Seven leads enter a closed electronics box through its front wall, and sand must stay out. Please design the lower half of the seal. The leads are laid on it from above with their plugs already on; an upper half then slides down and the lid presses on both.

Datum: the box's inside floor, in the middle of the opening.
- The opening is 91 mm wide and open at the top.
- A vertical groove at each end is 3.6 mm wide; the groove bottoms are 97 mm apart.
- Along the floor the two grooves are joined by a trough of the same width, between the outer wall, which is 5.7 mm high there, and an inner lip 3.2 mm high.
- All lead centres lie 10.9 mm above the floor, where the two halves meet.
- Leads, from the middle: 4.3 mm thick at ±3.6; 2.6 mm at ±17; 2 mm at ±38; 3 mm at +28.

The box is printed, so expect some tenths of error. Two are needed a year.

Something soft has to close round four lead sizes and take up the errors of a printed box, so I choose 5 mm closed-cell foam. It is laser-cut from sheet: no die is worth making for two strips a year. The foam must be EPDM with no neoprene or PVC in it, since these give off hydrogen chloride under the laser.

Every edge is cut oversize. The grooves pinch the 5 mm foam to 3.6 mm, by 28%. The strip is 98 mm long for 97 mm between the groove bottoms, and 0.5 mm too deep at the floor. It also stands 1 mm above the line of the leads, so that it is squeezed when the upper half comes down. That makes it 12.4 mm high.

Each lead has a round-bottomed notch only 75% as wide as the lead, 3.2 mm for the thick ones and 1.5 mm for the thinnest. The foam then closes round the lead instead of leaving a gap beside it. Since the notches are open at the top, no plug has to be threaded through.

The part in FreeCAD (millimetres):

```python
"""Front bed, the lower half of the seal. y = 0 is the line of the leads, 10.9 above the box's inside floor; y points up, z through the foam."""

import FreeCAD as App
import Part
from FreeCAD import Vector

LEAD_D, POWER_D, POWER_PITCH = 2.6, 4.3, 7.2  # a servo's three-core lead; the 4 mm2 leads of an XT60
SERVO_T = 26
HIP_Z = 46
LOWER_TOP = HIP_Z - SERVO_T / 2
BOX_FLOOR = 0.8
BOARD_LIFT = 6
BOARD_T = 1.6
PORT_END = 7.5
SEAL_T = 5
SEAL_LAP = 3
SEAL_SQUEEZE, SEAL_BITE, SEAL_GRIP = 0.5, 1, 0.75  # each strip is cut so much into floor, lid and grooves, and past the leads' middle; its notches to so much of a lead
CONNECTORS = {"Supply": ((15.6, 8.2, 18.9), (13.6, 6.4, 7.5), (15.6, 8.2, 16))}  # XT60
BUS_ARM_X = 17
SUPPLY_Z = LOWER_TOP + BOARD_LIFT + BOARD_T + CONNECTORS["Supply"][0][1] / 2
SEAL_Z = {"front": SUPPLY_Z}  # where the lower and the upper half meet, in each wall that leads pass
LEAD_WAYS = {"front": {"arm right": (-BUS_ARM_X, LEAD_D), "arm left": (BUS_ARM_X, LEAD_D), "plus": (-POWER_PITCH / 2, POWER_D), "minus": (POWER_PITCH / 2, POWER_D),
                       "right sensor": (-38, 2), "left sensor": (38, 2), "camera": (28, 3)}}


def port_span(wall):
    """The middle and the width of a wall's port."""
    left, right = (limit(x for x, _ in LEAD_WAYS[wall].values()) for limit in (min, max))
    return (left + right) / 2, right - left + 2 * PORT_END


BED_FOOT = LOWER_TOP + BOX_FLOOR
wall = "front"

(middle, width), reach = port_span(wall), BED_FOOT - SEAL_Z[wall]
half = width / 2 + SEAL_LAP + SEAL_SQUEEZE
left, right = middle - half, middle + half
bottom = reach - SEAL_SQUEEZE

edges = []
points = [Vector(right, bottom, 0), Vector(left, bottom, 0), Vector(left, SEAL_BITE, 0)]
for x, d in sorted(LEAD_WAYS[wall].values()):
    r = SEAL_GRIP * d / 2
    start, end = Vector(x - r, 0, 0), Vector(x + r, 0, 0)
    points += [Vector(x - r, SEAL_BITE, 0), start]
    edges += Part.makePolygon(points).Edges
    edges.append(Part.Arc(start, Vector(x, -r, 0), end).toShape())
    points = [end, Vector(x + r, SEAL_BITE, 0)]
points += [Vector(right, SEAL_BITE, 0), Vector(right, bottom, 0)]
edges += Part.makePolygon(points).Edges

strip = Part.Face(Part.Wire(edges)).extrude(Vector(0, 0, SEAL_T))

result = strip
Part.show(result)
```
